Design the bed that guides a saw's spindle column front to back. Sizes count from its rear end, centre line and sole; left and right are as the operator sees them from the front.

- Two size 20 rails, 180 apart, 110 up, from 25 to 625; M5 screws every 60.
- Ball screw on the centre line, 100 up. Motor bracket: foot 65 up, M6 at 110 and 160, 41 either side. End support: foot 75 up, M6 at 504, 23 either side.
- Linear scale on an upright face 124 left; M4 at 173.5 and 528.5, 92 up.
- Machine base below: M10 threads at 65, 315 and 565, 132 either side. The bed is squared on it, then must never shift.
- Moving mass about 100 kg. End stops on 12 mm pins, at 191 and 477, 35 right, take 2,150 N.
- Limit and home sensors, 65 up: M3 at 196, 206, 221, 231, 462 and 472, 33 left.
- Shipping lock on the rear end: 16 mm holes 48 up, 90 either side; M6 80 up, 78 and 102 either side.
- Micron work, some damp. 100 a year.

The bed must be stiff, quiet and stable, with seats at several heights. Grey iron GJL-300 gives the damping, and sand casting forms the heights without milling them from solid.

The body is 627 long and 300 wide. Two ridges, 44 mm wide at the top, stand under the rails. On the left one a milled edge 3 mm high stands beside the rail seat; that rail is set against it and so fixes the direction. Pads carry the motor bracket, end support and scale, so apart from spot faces and chamfers only these seats and the sole are milled.

Two hollows open downward. They leave a 16 mm floor and a 25 mm wall between them, and their sides have draft.

The bolt flange is 27 mm thick under its spot faces. Two 8 mm dowel holes are reamed together with the base once the bed is square, because clearance holes alone would let it creep.

The part in build123d (millimetres):

```python
"""Y bed."""

import itertools
import math
from typing import NamedTuple
from build123d import *

X, Y, Z = Vector(1, 0, 0), Vector(0, 1, 0), Vector(0, 0, 1)
CUT, KEEP = Mode.SUBTRACT, Mode.INTERSECT


def axes(origin, x, z):
    return Location(Plane(origin, x_dir=x, z_dir=z))


def facing(way, spots):
    return [axes(spot, Y if abs(way.X) > 0.5 else X, way) for spot in spots]


def grid(*values):
    return list(itertools.product(*(v if isinstance(v, (tuple, list)) else (v,) for v in values)))


def pair(half, middle=0):
    return middle - half, middle + half


def within(homes, places):
    return [home * place for home in (homes if isinstance(homes, list) else [homes]) for place in places]


def tan(degrees):
    return math.tan(math.radians(degrees))


CLEAR = {3: 3.4, 4: 4.5, 5: 5.5, 6: 6.6, 8: 9, 10: 11, 12: 13.5}
COUNTERBORE = {3: 6.5, 4: 8, 5: 10, 6: 11, 8: 15}
G_EIGHTH = 9.728  # pipe thread G1/8
PITCH = {3: 0.5, 4: 0.7, 5: 0.8, 6: 1, 8: 1.25, G_EIGHTH: 0.907, 10: 1.5, 12: 1.75, 20: 2.5}
CORE = {3: 2.5, 4: 3.3, 5: 4.2, 6: 5, 8: 6.8, G_EIGHTH: 8.8, 10: 8.5, 12: 10.2, 20: 17.5}
DRILL_POINT = 118
DOWEL_D = 8
HALF = 430
WALL = 660
BED_Y = 20
RAIL_SEAT = 10
RAIL_PITCH = 60
CARRIAGE_HIGH = 30
TABLE_UNDER = RAIL_SEAT + CARRIAGE_HIGH
BRACKET_FOOT = -35
SUPPORT_FOOT = -25
NUT_LONG, BUFFER_D, BUFFER_HIGH, BUFFER_PIN_D, BUFFER_PIN_LONG = 40, 18, 25, 12, 40  # the Y motor's 2150 N bends the hardened pin with 240 MPa
RAIL_WIDE, DATUM_HIGH = 20, 3  # one rail of each pair lies against a milled edge
BRACKET_FLANGE = 12
HOME_LEAD = 25


class Motor(NamedTuple):
    face: float  # from the screw's shoulder
    side: float
    flange: float
    pitch: float
    pilot: float
    shaft: float
    reach: float


class Stage(NamedTuple):
    at: Location  # the screw's shoulder: x along the screw, z toward the table
    thread: float
    lead: float
    nut: float
    travel: tuple
    gauge: float
    rail_middle: float
    rail_long: float
    carriages: tuple
    motor: Motor
    home: int  # the end that has a home sensor beside its limit sensor; 0 if the limit serves as both


STEPPER = Motor(face=-86, side=56.4, flange=5, pitch=47.14, pilot=38.1, shaft=8, reach=21)  # NEMA 23
INDEX = Stage(axes((205, BED_Y, 690), X, Z), 320, 5, 23, (-3, 225), 180, 145, 600, (20, 180), STEPPER, -1)
BRACKET_SEATS = facing(Z, grid((-70, -20), pair(41), BRACKET_FOOT + BRACKET_FLANGE))
FREE_SUPPORT_SEATS = facing(Z, grid(4, pair(23), 10))
SENSOR_SEATS = facing(Z, grid(pair(5), -33, 6))


def nut_at(stage):
    return stage.at * Pos(stage.nut, 0, 0)


def tail_at(stage):
    return stage.at * Pos(stage.thread, 0, 0)


def rails_at(stage):
    return [stage.at * Pos(stage.rail_middle, y, RAIL_SEAT) for y in pair(stage.gauge / 2)]


def sensors_at(stage):
    low, high = stage.travel[0] + 1, stage.travel[1] + NUT_LONG - 1
    home = {-1: [low + HOME_LEAD], 0: [], 1: [high - HOME_LEAD]}[stage.home]
    return [nut_at(stage) * Pos(x, 0, BRACKET_FOOT) for x in (low, high, *home)]


def buffers_at(stage):
    ends = stage.travel[0] - BUFFER_D / 2, stage.travel[1] + NUT_LONG + BUFFER_D / 2
    return [nut_at(stage) * Pos(x, 35, BRACKET_FOOT + BUFFER_HIGH) for x in ends]


def rail_seats(stage):
    count = int((stage.rail_long - 14) // RAIL_PITCH) + 1
    return [Pos((k - (count - 1) / 2) * RAIL_PITCH, 0, 9) for k in range(count)]


BASE_X = (25, 1000)
BASE_Z = (420, 590)
DRAFT = 1
IRON_STOCK = 5
SPOT_FACE = 2
ROOT = 5
PAD_ROOT = 2.5
IRON_CHAMFER = 1.5  # on the milled edges that lie open in the rear bay
BED_LONG, BED_HALF, BED_FLANGE, BED_FLOOR, RIDGE = 627, 150, 27, 45, 44
BED_AT = Pos(BASE_X[0], BED_Y, BASE_Z[1])
BED_SEATS = within(BED_AT, facing(Z, grid((65, 315, 565), pair(132), BED_FLANGE)))
BED_TOP = INDEX.at.position.Z + RAIL_SEAT - BASE_Z[1]
BED_DOWELS, BED_EYES = ([BED_AT * Pos(x, s * y, BED_FLANGE + SPOT_FACE) for x, y in ((190, 134), (440, -134))] for s in (1, -1))
SCALE_LONG = 378
SCALE_PITCH = 355
SCALE_DEEP = 18
SADDLE_LEFT = -118
SCALE_OFF, SCALE_DROP = 6, 15  # from the saddle's side, and from the rails' seat
READER_AT = BED_AT * Pos(240, SADDLE_LEFT - SCALE_OFF, BED_TOP - SCALE_DROP)
SCALE_AT = READER_AT * Pos(sum(INDEX.travel) / 2, 0, 0)
SCALE_SEATS = facing(-Y, grid(pair(SCALE_PITCH / 2), -SCALE_DEEP, -3))


def seen_from(home):
    """Features inside this are given in the machine's frame, for a piece whose origin lies at home."""
    return Locations(home.inverse())


def outline(corners):
    """A closed sketch through corners (u, v) or (u, v, radius); a negative radius is a chamfer of that size."""
    spots, turns, edges = [Vector(*corner[:2]) for corner in corners], [], []
    for k, (spot, corner) in enumerate(zip(spots, corners)):
        if len(corner) == 2:
            turns.append([spot])
            continue
        back, on = (spots[k - 1] - spot).normalized(), (spots[(k + 1) % len(spots)] - spot).normalized()
        radius, half = corner[2], math.radians(back.get_angle(on)) / 2
        run = radius / math.tan(half)
        crown = spot + (back + on).normalized() * (radius / math.sin(half) - radius)
        turns.append([spot + back * run, crown, spot + on * run] if radius > 0 else [spot - back * radius, spot - on * radius])
    for k, turn in enumerate(turns):
        if (turns[k - 1][-1] - turn[0]).length > 1e-6:
            edges.append(Edge.make_line(turns[k - 1][-1], turn[0]))
        if len(turn) > 1:
            edges.append(Edge.make_three_point_arc(*turn) if len(turn) == 3 else Edge.make_line(*turn))
    return Face(Wire(edges))


def oblong(us, vs, radius=0):
    corners = (us[0], vs[0]), (us[1], vs[0]), (us[1], vs[1]), (us[0], vs[1])
    return outline([(*corner, radius) if radius else corner for corner in corners])


def symmetric(half):
    return outline([*half, *((-u, *rest) for u, *rest in reversed(half))])


def prism(axis, span, sketch, mode=Mode.ADD):
    """A sketch extruded along an axis. Its u and v are y, z along X; x, z along Y; x, y along Z."""
    plane = Plane.YZ if axis is X else Plane.XZ if axis is Y else Plane.XY
    add(extrude(Pos(axis * min(span)) * (plane * sketch), abs(span[1] - span[0]), dir=axis, mode=Mode.PRIVATE), mode=mode)


def drafted(sketch, span, draft=DRAFT, mode=Mode.ADD, rounded=0):
    """A sketch extruded upward and drawn in by a casting's draft; its top edges may be rounded."""
    body = extrude(Pos(0, 0, span[0]) * sketch, span[1] - span[0], dir=Z, taper=draft, mode=Mode.PRIVATE)
    add(body.solid().fillet(rounded, body.edges().group_by(Axis.Z)[-1]) if rounded else body, mode=mode)


def block(xs, ys, zs, mode=Mode.ADD):
    with Locations((sum(xs) / 2, sum(ys) / 2, sum(zs) / 2)):
        Box(*(abs(b - a) for a, b in (xs, ys, zs)), mode=mode)


def turned(profile, axis=Z, mode=Mode.ADD):
    """A profile of (radius, place along the axis), revolved."""
    body = revolve(Plane.XZ * outline(profile), Axis.Z, mode=Mode.PRIVATE)
    add(body if axis is Z else axes((0, 0, 0), Y, X) * body, mode=mode)


def barrel(d, span, bore=0, axis=Z, mode=Mode.ADD):
    turned([(bore / 2, span[0]), (d / 2, span[0]), (d / 2, span[1]), (bore / 2, span[1])], axis, mode)


def pegs(places, d, span, mode=Mode.ADD):
    with Locations(*places):
        barrel(d, span, mode=mode)


def drill(seats, d, depth):
    pegs(seats, d, (-depth, 0), CUT)


def clear(seats, thread, depth, sunk=0):
    """Clearance holes, counterbored if the heads lie sunk below the face."""
    drill(seats, CLEAR[thread], depth)
    if sunk:
        pegs(seats, COUNTERBORE[thread], (0, sunk), CUT)


def point(d):
    return d / 2 / tan(DRILL_POINT / 2)


def blind(seats, d, depth):
    """Holes that end in the drill's point."""
    with Locations(*seats):
        turned([(0, 0), (d / 2, 0), (d / 2, -depth), (0, -depth - point(d))], mode=CUT)


def tap(seats, thread, screw):
    """Holes that are tapped two pitches past a screw of this length, and drilled two more."""
    core, tapped, drilled = CORE[thread], screw + 2 * PITCH[thread], screw + 4 * PITCH[thread]
    with Locations(*seats):
        turned([(0, 0), (thread / 2, 0), (thread / 2, -tapped), (core / 2, -tapped), (core / 2, -drilled), (0, -drilled - point(core))], mode=CUT)


def stage_holes(stage):
    """The holes for an axis's rails, screw supports, buffers and sensors, in the machine's frame."""
    tap(within(rails_at(stage), rail_seats(stage)), 5, 20)
    tap(within(stage.at, BRACKET_SEATS), 6, 25)
    tap(within(tail_at(stage), FREE_SUPPORT_SEATS), 6, 45)
    drill(buffers_at(stage), BUFFER_PIN_D, BUFFER_PIN_LONG + 2)
    tap(within(sensors_at(stage), SENSOR_SEATS), 3, 12)


def cast_pad(sketch, floor, top, draft=3):
    """A pad on a casting, filleted where it stands."""
    drafted(sketch, (floor - 1, top), draft)
    fillet(edges(Select.NEW), PAD_ROOT)


def stage_pads(stage, floor):
    with Locations(stage.at):
        cast_pad(oblong((stage.motor.face - 4, stage.thread + 26), pair(52), 8), floor, BRACKET_FOOT + IRON_STOCK)
        cast_pad(oblong((stage.thread - 8, stage.thread + 18), pair(34), 6), BRACKET_FOOT + IRON_STOCK, SUPPORT_FOOT + IRON_STOCK)


def stage_faces(stage):
    """The seats of an axis's rails and screw supports, in the machine's frame."""
    rails, half = pair(stage.rail_long / 2 + 40, stage.rail_middle), stage.gauge / 2
    rooms = [(rails, pair(half + 45), RAIL_SEAT + DATUM_HIGH), (rails, (-half - RAIL_WIDE / 2, half + 45), RAIL_SEAT),
             ((stage.motor.face - 25, stage.thread - 6), pair(56), BRACKET_FOOT), ((stage.thread - 30, stage.thread + 40), pair(56), SUPPORT_FOOT)]
    corners = [[(stage.at * Pos(*corner)).position for corner in zip(xs, ys, (z, TABLE_UNDER))] for xs, ys, z in rooms]
    return [(Z, *(sorted(span) for span in zip(*ends))) for ends in corners]


def mill(faces):
    for _, xs, ys, zs in faces:
        block(xs, ys, zs, CUT)


def bevel(spot, side, face, xs, ys):
    """A milled chamfer on the edge through a spot, where a casting's side meets its top or sole: its plane, and the room that it lies in."""
    return Plane(Vector(spot) - side * IRON_CHAMFER, z_dir=side + face), xs, ys, pair(IRON_STOCK, spot[2])


def mill_bevels(bevels):
    for plane, *room in bevels:
        with BuildPart(mode=Mode.PRIVATE) as chip:
            block(*room)
            split(bisect_by=plane)
        add(chip.part, mode=CUT)


BED_SPOT_FACES = [(BED_SEATS, 22)]


def spot_faces(spots):
    for seats, d in spots:
        pegs(seats, d, (0, IRON_STOCK), CUT)


def bed_casting():
    (inner, outer), top, flange = pair(RIDGE / 2, INDEX.gauge / 2), BED_TOP + DATUM_HIGH + IRON_STOCK, BED_FLANGE + SPOT_FACE
    with BuildPart() as casting:
        prism(X, (0, BED_LONG), symmetric([(BED_HALF, -IRON_STOCK), (BED_HALF - 1, flange, 3), (outer + 3, flange, ROOT), (outer, top), (inner, top), (inner - 3, BED_FLOOR, ROOT)]))
        drafted(oblong((0, BED_LONG), pair(2 * BED_HALF)), (-IRON_STOCK, top), mode=KEEP)
        with seen_from(BED_AT):
            stage_pads(INDEX, BASE_Z[1] + BED_FLOOR - INDEX.at.position.Z)
            for seat in within(SCALE_AT, SCALE_SEATS):  # pads for the scale
                cast_pad(oblong(pair(15, seat.position.X), (SCALE_AT.position.Y - 6, BED_Y - 100), 5), BASE_Z[1] + flange, BASE_Z[1] + BED_TOP - 2, 2)
    return casting.part


def bed_cores():
    with BuildPart() as cores:
        for xs in (25, 300), (325, BED_LONG - 25):
            drafted(oblong(xs, pair(88), 15), (-IRON_STOCK, BED_FLOOR - 16), 3, rounded=8)
    return cores.part


BED_FACES = [(-Z, (0, WALL + 20), pair(HALF), (BASE_Z[0], BASE_Z[1])), *stage_faces(INDEX),
             (-Y, pair(SCALE_LONG / 2 + 25, SCALE_AT.position.X), (-HALF, SCALE_AT.position.Y), pair(25, SCALE_AT.position.Z + 8))]
BED_BEVELS = [bevel(((z + IRON_STOCK) * tan(DRAFT), 0, z), -X, face, pair(20), pair(BED_HALF + 20)) for z, face in ((0, -Z), (BED_TOP, Z))]
LOCK_HOLES = facing(-X, grid(0, pair(INDEX.gauge / 2), 48))  # for the shipping lock
LOCK_SEATS = facing(-X, grid(0, pair(INDEX.gauge / 2 - 12) + pair(INDEX.gauge / 2 + 12), 80))

casting, cores = bed_casting(), bed_cores()
with BuildPart() as bed:
    add(casting)
    add(cores, mode=CUT)
    mill_bevels(BED_BEVELS)
    blind(LOCK_HOLES, 16, 20)
    tap(LOCK_SEATS, 6, 12)
    with seen_from(BED_AT):
        mill(BED_FACES)
        stage_holes(INDEX)
        tap(within(SCALE_AT, SCALE_SEATS), 4, 25)
        clear(BED_SEATS, 10, BED_FLANGE)
        spot_faces(BED_SPOT_FACES)
        drill(BED_DOWELS, DOWEL_D, BED_FLANGE + SPOT_FACE)
        drill(BED_EYES, 12, BED_FLANGE + SPOT_FACE)

result = bed.part
```
